Two eccentrics sit one above the other on an 8 mm axle, each driving the yoke of its own blade, and neither may catch in the other's yoke. This part goes between them and turns with them. From the axle's centre, each eccentric is a 28 mm disc set 7.5 mm off, in opposite directions. Two 3 mm drive pins pass through at 7.5 mm either side, square to that offset. The eccentrics leave 0.4 mm between them. The blades are recessed there to give a gap of at least 0.5 mm, over a 61 mm square that moves 7.5 mm each way with its blade. Speed is up to 1,470 rpm, in grease. It carries no drive torque. Make 100,000 a year.

The eccentrics sweep out to 7.5 + 14 = 21.5 mm from the axle, so a plain disc of 22 mm radius covers both in every position. The moving recess allows 30.5 - 7.5 = 23 mm, so the disc never reaches its edge.

It is blanked from 0.4 mm spring steel strip, which stays flat at that thickness and resists wear from the yokes. The blades' recess leaves it at least 0.1 mm of running room. Holes of 8.2 and 3.2 mm slip over the axle and both pins. The pins turn the disc with the eccentrics, so it doesn't rub on them. All holes are much wider than the strip is thick, which suits a simple punch. Tumbling takes off the burrs, which could otherwise use up the running room.

The part in CadQuery (millimetres):

```python
"""Isolating plate. Covers both eccentrics, so that neither can reach the other's yoke."""

import cadquery as cq

ISOLATOR_T = 0.4
AXLE_D = 8
PIN_D = 3
PIN_Y = 7.5
DISC_D = 44
play = 0.2

result = (
    cq.Workplane("XY")
    .circle(DISC_D / 2)
    .circle((AXLE_D + play) / 2)
    .pushPoints([(0, -PIN_Y), (0, PIN_Y)])
    .circle((PIN_D + play) / 2)
    .extrude(ISOLATOR_T)
)
```
